- Closes the rod end of a small single-acting hydraulic cylinder that tips a 1/14 dump truck's bed. Two per machine, 240 a year.
- Datum: the barrel's end face, with the rod's way out as positive.
- Barrel: stainless, 10 bore, 12 outside, external thread M12 x 0.5 from 1.5 to 8 mm behind its end; ahead of the thread it is turned down to 11.3.
- Rod: 5 mm, ground stainless, moving 26 mm. The head guides it.
- The piston's 7 mm nose has to stop at +2. A return spring, 9.4 mm outside, rests on the same plane with 5 to 22 N.
- Worst push at the stop: 157 N, from 2 MPa on the piston.
- This side of the piston holds air, which must get in and out.
- Room: a plate runs 9.5 mm from the axis; the rod's eye comes as near as +13.7.
- Dust and rain; must come off for a new piston seal.

Oil never reaches this end, so the head needs no seal. It is a screw cap, a rod guide and a stop in one. Free-cutting brass C360 turns quickly and runs well on a ground stainless rod without a separate bush.

The cap is 14 mm across, which leaves 1 mm of wall over the M12 x 0.5 thread and stays clear of the plate. The barrel's end seats on a shoulder, so the inner floor always lands at +2 and ends the stroke at the same place. About 5.5 mm of thread takes the 157 N with a shear stress of only a few MPa.

The rod bore is 5.03 mm and guides over 4.7 mm, with a small lead-in for assembly. A 1.2 mm hole in the side, just behind the floor, lets the air breathe. Bare, it would be open to dust and rain: each time the bed comes down, the piston draws in about 1.5 ml of air, and grit with it would score the barrel and the piston seal. So a groove 3 mm wide and 0.5 mm deep runs round the cap over the hole, and a strip of felt lies in it, 3 mm wide, 1 mm thick and 44 mm long, glued away from the hole and then oiled. The felt stands 0.5 mm proud and clears the plate by 2 mm. Under the groove at least 0.75 mm of brass is left, which the 157 N pulls with about 5 MPa. The felt is a separate piece, put on after turning; the model is the brass head alone.

The last 3 mm narrow to 10 mm with two flats 8 mm apart for a spanner. The head ends at +7, so the eye never touches it.

The model, in build123d:

```python
"""Cylinder head. z = 0 is its open rim, 7 mm behind the barrel's end face, and z runs the rod's way out.

BARREL_TO, HEAD_FROM, HEAD_FLOOR and HEAD_TO are measured from the pin at the cylinder's foot.
"""

import math
from build123d import *

SIDE, FRONT, PLAN = Plane.XZ, Plane.YZ, Plane.XY
BORE = 10
BARREL_D = 12
ROD_D = 5
CAP_D = 14
BARREL_TO = 90
HEAD_FROM = 83
HEAD_FLOOR = 92
HEAD_TO = 97


def wire(points):
    """A closed wire through (u, v) corners; a third number rounds the corner."""
    edges, ends = [], []
    for k, p in enumerate(points):
        here = Vector(p[:2])
        back, on = (Vector(points[k - 1][:2]) - here).normalized(), (Vector(points[(k + 1) % len(points)][:2]) - here).normalized()
        half, r = math.radians(back.get_angle(on)) / 2, p[2] if len(p) > 2 else 0
        ends.append((here + back * (r / math.tan(half)), here + on * (r / math.tan(half))))
        if r:
            edges.append(Edge.make_three_point_arc(ends[-1][0], here + (back + on).normalized() * (r / math.sin(half) - r), ends[-1][1]))
    edges += [Edge.make_line(a[1], b[0]) for a, b in zip(ends, ends[1:] + ends[:1]) if (a[1] - b[0]).length > 1e-6]
    return Wire(edges)


def outline(plane, points):
    with BuildSketch(plane) as sketch:
        add(Face(wire(points)))
    return sketch.sketch


def oblong(plane, u, v, r=0):
    return outline(plane, [(u[0], v[0], r), (u[1], v[0], r), (u[1], v[1], r), (u[0], v[1], r)])


def circles(plane, points, d):
    with BuildSketch() as sketch:
        Circle(d / 2)
    return Sketch([plane.location * Pos(*p) * sketch.face() for p in points])


def together(*sketches):
    return Sketch([face for sketch in sketches for face in sketch.faces()])


def spanner_flats(across, low, high):
    """Cuts two flats on the round piece in hand."""
    extrude(together(*[oblong(PLAN.offset(low), sorted((s * across / 2, s * across)), (-across, across)) for s in (-1, 1)]), high - low, mode=Mode.SUBTRACT)


def chamfered(profile):
    """A turned profile as (radius, z); it is given as (diameter, z), and a third number chamfers the corner."""
    corners, out = [Vector(p[0] / 2, p[1]) for p in profile], []
    for k, (p, here) in enumerate(zip(profile, corners)):
        ends = [here + (corners[i % len(corners)] - here).normalized() * p[2] for i in (k - 1, k + 1)] if len(p) > 2 else [here]
        out += [(e.X, e.Y) for e in ends]
    return out


def turned(profile):
    return outline(SIDE, chamfered(profile))


BARREL_PITCH = 0.5
HEAD_L, HEAD_DEEP, HEAD_SEAT = HEAD_TO - HEAD_FROM, HEAD_FLOOR - HEAD_FROM, BARREL_TO - HEAD_FROM
HEAD_FLATS = (8, HEAD_L - 3, HEAD_L)
VENT_AT = HEAD_DEEP - 0.8
FELT_GROOVE = (CAP_D - 1, VENT_AT - 1.5, VENT_AT + 1.5)  # floor, from, to: seats a strip of oiled felt 3 x 1 over the vent
CYLINDER_HEAD = [(BARREL_D, 0), (CAP_D, 0, 0.2), (CAP_D, FELT_GROOVE[1]), FELT_GROOVE[:2], FELT_GROOVE[::2], (CAP_D, FELT_GROOVE[2]), (CAP_D, HEAD_FLATS[1], 0.5), (10, HEAD_FLATS[1]), (10, HEAD_L, 0.3), (ROD_D + 0.03, HEAD_L), (ROD_D + 0.03, HEAD_DEEP + 0.3), (ROD_D + 1, HEAD_DEEP), (BORE, HEAD_DEEP),
                 (BORE, HEAD_SEAT), (BARREL_D - BARREL_PITCH, HEAD_SEAT), (BARREL_D - BARREL_PITCH, HEAD_SEAT - 1), (BARREL_D, HEAD_SEAT - 1)]

with BuildPart() as head:
    revolve(turned(CYLINDER_HEAD), Axis.Z)
    spanner_flats(*HEAD_FLATS)
    extrude(circles(FRONT, [(0, VENT_AT)], 1.2), -CAP_D, mode=Mode.SUBTRACT)  # vent

result = head.part
```
